Pushed 7 mm towards the door, this slide locks a switchboard lever in OFF and takes up to three padlocks with 4 mm shackles. It runs in the lever's 27 mm hub, in a channel 20.6 mm wide whose floor lies 1.5 mm beside the hub's axis and bears an 8 mm round boss at the middle; the lever's own shackle slot, 5 mm wide and 56 mm long, crosses 21 mm in front of that axis. The door's face is 15 mm behind the axis, at 15 degrees to square with the slide's path, and has a pocket 5.4 mm wide, 21.4 mm high and 6.5 mm deep. A push of 250 N on the padlocked grip, 193 mm from the pivot, presses 250 × 193 / 51 = 950 N on the slide's tip, across its flat; 3,000 a year are needed.

The tip must hold 950 N while it stands 8 mm out of the hub. A flat nose 20 mm wide and 3 mm thick has a section modulus of 20 × 3² / 6 = 30 mm³, so it sees 950 × 8 / 30 = 250 MPa. S355 carries that, though the section beside the slot needs a proof load; in 2 mm sheet the nose would see about 570 MPa and bend. A flat outline with holes is quickly laser-cut, and zinc plating protects it.

A slot 15 mm long and 8.3 mm wide rides on the hub's boss and ends the travel at 7 mm both ways. At rest the nose stays 1.4 mm clear of the door.

The three 5.5 mm holes lie 28 mm in front of the boss's place, so they meet the lever's slot only when the slide is fully in. They are 15 mm apart in a head 52 mm wide, with at least 4.5 mm of steel round each.

The slide alone can't tell OFF from the rest of the lever's swing: from about 5 degrees short of OFF all the way to ON, it would go its full 7 mm in front of the door and take a padlock that locks nothing. In ON the hub is as near to the door as in OFF, but the slide's path then runs nearly along the door. So the lever's designer is asked for a lightly sprung rocker in the hub's 20 mm bore, on a pin parallel to the hub's axis, 4 mm from it on the slide's side and 6 mm towards the door. One end, 24 mm from the pin, stands between the hub and the slide's shoulder, 20 to 24 mm from the slide's middle line and so clear of the shackles. It stops the slide after 2.5 mm, where a 4 mm shackle needs 5.75 mm. The outer end lies 10 mm from the pin along the door, away from the slide, and reaches 17.5 mm from the hub's axis towards the door. In OFF the door, at 15 mm, presses it back 2.5 mm. That turns the rocker by 12.7 degrees, and the first end swings 24 × sin 12.7° = 5.3 mm sideways, clear of the 3 mm sheet. In ON the outer end points along the door, so the slide stays blocked. The slide is to be fitted only to a lever that has this rocker.

CAD program (OpenSCAD, mm):

```openscad
// Padlock slide. Pushed by PADLOCK_TRAVEL, its holes line up with the handle's slot and take padlocks. Its nose enters the door in OFF only.
// Away from OFF only a rocker in the handle's hub can block its shoulder: fit the slide to no handle without one.

$fn = 96;

WALL = 3;
PLAY = 0.3;
CLEAR = 5.5;
HUB_D = 27;
HANDLE_PIN = 8;
BRACKET_T = 3;
SHACKLE_SLOT = -21;  // the slot's place
PADLOCK_H = 20;
PADLOCK_TRAVEL = 7;

nose = HUB_D / 2 + 1;
shoulder = -HUB_D / 2 - PADLOCK_TRAVEL;  // leaves room for the rocker's end in front of the hub
eyes = SHACKLE_SLOT - PADLOCK_TRAVEL;

// Each corner is [z, y, radius].
corners = both_sides([
    [PADLOCK_H / 2, nose, 2],
    [PADLOCK_H / 2, shoulder, 0],
    [26, shoulder, 2],
    [26, eyes - 4, 4],
    [8, eyes - 10, 20]
]);

function both_sides(half) = concat(
    half,
    [for (i = [len(half) - 1 : -1 : 0]) [-half[i][0], half[i][1], half[i][2]]]
);

function unit(v) = v / norm(v);

// The points of the arc that rounds corner p between its neighbours a and b.
function arc(a, p, b, r) =
    let (
        u = unit(a - p),
        v = unit(b - p),
        half = acos(u * v) / 2,
        centre = p + unit(u + v) * r / sin(half),
        from = p + u * r / tan(half) - centre,
        start = atan2(from[1], from[0]),
        sweep = (cross(u, v) < 0 ? 1 : -1) * (180 - 2 * half),
        steps = ceil(abs(sweep) * $fn / 360)
    )
    [for (i = [0 : steps]) centre + r * [cos(start + sweep * i / steps), sin(start + sweep * i / steps)]];

// A polygon; a corner's third number is its own radius.
module outline(corners) {
    n = len(corners);
    points = [for (c = corners) [c[0], c[1]]];
    polygon([
        for (i = [0 : n - 1])
            each corners[i][2] > 0
                ? arc(points[(i + n - 1) % n], points[i], points[(i + 1) % n], corners[i][2])
                : [points[i]]
    ]);
}

module discs(places, diameter) {
    for (p = places) translate(p) circle(d = diameter);
}

module slot(place, length, width) {
    hull()
        for (side = [-1, 1])
            translate(place + [side * (length - width) / 2, 0]) circle(d = width);
}

module slide() {
    translate([WALL / 2, 0, 0])
        rotate([90, 0, 90])
            linear_extrude(height = BRACKET_T)
                difference() {
                    outline([for (c = corners) [c[1], c[0], c[2]]]);
                    discs([for (z = [-15, 0, 15]) [eyes, z]], CLEAR);
                    slot([-PADLOCK_TRAVEL / 2, 0], PADLOCK_TRAVEL + HANDLE_PIN, HANDLE_PIN + PLAY);
                }
}

slide();
```
